A folding quadcopter arm turns in this hinge body, which is fixed between two 1.5 mm plates with inner faces 32 mm apart; 1,000 are needed a year. Measured from the pivot, with u outward along the open arm, v toward its catch and z along the pivot, the plates lean 3° about u and have 12.2 mm holes round the pivot and M3 screws at (-31.5, -7.5), (-31.5, 8.5) and (-9.5, 8). The arm's end is 22 mm square, 24 mm high over its bushes, turns on a 6 mm bolt, folds 116° toward -v, may open 1° too far, and locks on a 3 mm pin at (6, 18.5) with a catch 6.6 mm thick, centred at z = 4; the hinge must hold 12 N m of upward bending and let three 2.6 mm wires out at the back.

Bore, gap and plate faces decide how much the arm wobbles, and a casting would need all of them machined anyway, so the fork is milled from 6061-T6 and anodised.

The gap is 24.15 mm, 0.15 over the bushes, and the pivot nut closes the rest. Its floor at v = 11.2 stops the arm 1° past open. A second 3 mm pin, at (-19, -10.5), meets the folded arm's flank.

The outer faces are cut 3° off square to the bore, each with a 12 mm boss that locates the fork in its plate and carries the bolt's head or nut. The bending moment pulls on one cheek and pushes on the other: 12,000 / 28 = 430 N. Beside the 12 mm lightening window and the second pin's hole a cheek keeps 13 x 3.9 mm, so it sees 8 MPa on average. The wall bulges to v = 22.5 round the locking pin, and a 10.75 mm hole at the back passes the wires.

The part in build123d (millimetres):

```python
"""Rear fork left."""

import math
from build123d import *

REAR_FOLD = 116
REAR_LEAN = 3  # of a rear pivot about its arm; it lifts the folded propeller over the front one
LEAD_IN = 0.3
PRESS = 0.03
FORK_H, PLATE_T = 32, 1.5  # between the plates; thickness of each
INNER = FORK_H / 2  # inner faces of the plates
OUTER = INNER + PLATE_T
BAR = 22  # section of tongue and arm
PIVOT_D = 6
FLANGE_T = 1
GAP = BAR + 2 * FLANGE_T + 0.15  # the tongue slides in, and the nut then closes the play
PILOT_D = 12
FORK_WIRE_D, FORK_WIRE_V, FORK_TAP = 10.75, 4, 8
REAR_BACK = -36
FORK_WEB = 2.5
FORK_SIDE = 14
FORK_NOSE = 12
GAP_R = 5.5
FORK_BULGE = [(FORK_NOSE, 22.5, 4), (1, 22.5, 5), (-8, FORK_SIDE, 10)]  # round the keeper: u, v, radius
FORK_BACK_SCREWS, FORK_SIDE_SCREW = (4.5, (-7.5, 8.5)), (-9.5, 8)  # from the back, and their v; u and v
WINDOW_FROM, CHEEK_WINDOW = 9, (-13.5, -0.5, 12, 3.2)  # lightens a fork: from its back; u of the end, middle, width, radius
CATCH_WINDOW = (-7, 16, 5.5)  # in the fork's wall: u of its end, height, radius
KEEPER = (6, 18.5)
KEEPER_D = 3
FOLD_STOP_V = -10.5  # a second such pin stops the folded arm
OPEN_STOP = BAR / 2 + 0.2  # floor of a fork's gap, which lets the arm open 1° too far
ON_BASE = (Align.CENTER, Align.CENTER, Align.MIN)


def rounded(corners):
    """A polygon; a third number rounds that corner."""
    with BuildSketch() as outline:
        Polygon(*[c[:2] for c in corners], align=None)
        for x, y, radius in (c for c in corners if len(c) == 3):
            fillet(outline.vertices().sort_by_distance((x, y, 0))[0], radius)
    return outline.sketch


def rectangle(width, height, radius=0):
    with BuildSketch() as outline:
        RectangleRounded(width, height, radius) if radius else Rectangle(width, height)
    return outline.sketch


def slab(sketch, start, end, plane=Plane.XY, mode=Mode.ADD):
    """Extrudes a sketch between two levels of a plane."""
    extrude(plane.offset(start) * sketch, amount=end - start, dir=plane.z_dir, mode=mode)


def discs(d, places=((0, 0),)):
    with BuildSketch() as outline:
        with Locations(*places):
            Circle(d / 2)
    return outline.sketch


def slope(angle):
    return math.tan(math.radians(angle))


def rods(d, start, end, places=((0, 0),), plane=Plane.XY, mode=Mode.ADD):
    with Locations(*[plane.location * Pos(x, y, min(start, end)) for x, y in places]):
        Cylinder(d / 2, abs(end - start), align=ON_BASE, mode=mode)


def holes(d, start, end, places=((0, 0),), plane=Plane.XY):
    rods(d, start, end, places, plane, Mode.SUBTRACT)


def turned(profile, plane=Plane.XZ, mode=Mode.ADD):
    """Revolves (radius, height) corners about the plane's upright axis."""
    revolve(plane * rounded(profile), Axis(plane.origin, plane.y_dir), mode=mode)


def polar(radius, angle):
    return radius * math.cos(math.radians(angle)), radius * math.sin(math.radians(angle))


def fork_screws(back):
    behind, across = FORK_BACK_SCREWS
    return [(back + behind, v) for v in across] + [FORK_SIDE_SCREW]


ALONG_Y = Plane(origin=(0, 0, 0), x_dir=(-1, 0, 0), z_dir=(0, 1, 0))  # sketch: -x, z
PILOT_SHIFT = (INNER + PLATE_T / 2) * slope(REAR_LEAN)  # where a leaning pivot passes a plate


def fork_window(back, way=(1, 1)):
    """In a cheek; way: the signs of its place in the sketch."""
    end, middle, width, radius = CHEEK_WINDOW
    return Pos(way[0] * (back + WINDOW_FROM + end) / 2, way[1] * middle) * rectangle(end - back - WINDOW_FROM, width, radius)


def fork_outline(back):
    return rounded([(back, -FORK_SIDE, 2), (FORK_NOSE, -FORK_SIDE, FORK_NOSE - 1), *FORK_BULGE, (back, FORK_SIDE, 2)])


def fork_gap(back):
    return Pos(-back - FORK_WEB - 30, 0) * rectangle(60, GAP, GAP_R)


def catch_window():
    end, height, radius = CATCH_WINDOW
    return Pos(-end - 15, 0) * rectangle(30, height, radius)


def fold_stop(fold):
    """The place of the pin that the folded tongue meets."""
    cos, sin = polar(1, fold)
    return (-FOLD_STOP_V * cos - (BAR + KEEPER_D) / 2) / sin, FOLD_STOP_V


def pilot(lean, side):
    return 0, side * PILOT_SHIFT * lean / REAR_LEAN


back = REAR_BACK
fold = REAR_FOLD
lean = REAR_LEAN

level = Plane.XY.rotated((lean, 0, 0))  # of the plates
with BuildPart() as body:
    slab(fork_outline(back), -OUTER, OUTER)
    for side in (-1, 1):
        slab(rectangle(100, 100) - discs(PILOT_D, [pilot(lean, side)]), side * INNER, side * BAR, level, Mode.SUBTRACT)
        holes(3, side * (INNER - FORK_TAP), side * INNER, fork_screws(back), level)
        for radius, way in ((PIVOT_D / 2 + LEAD_IN, -1), (PILOT_D / 2 - LEAD_IN, 1)):  # lead-ins of bore and boss
            turned([(radius, side * OUTER), (radius + way, side * OUTER), (radius + way, side * (OUTER - 1))], mode=Mode.SUBTRACT)
    slab(fork_window(back), -INNER, INNER, level, Mode.SUBTRACT)
    slab(fork_gap(back), -BAR, OPEN_STOP, ALONG_Y, Mode.SUBTRACT)  # its floor is the open stop
    slab(catch_window(), OPEN_STOP, 2 * BAR, ALONG_Y, Mode.SUBTRACT)
    holes(PIVOT_D, -OUTER, OUTER)
    holes(KEEPER_D - PRESS, -OUTER, OUTER, [KEEPER, fold_stop(fold)])
    holes(FORK_WIRE_D, back, back + FORK_WEB + GAP_R, [(FORK_WIRE_V, 0)], Plane.YZ)

result = body.part
```
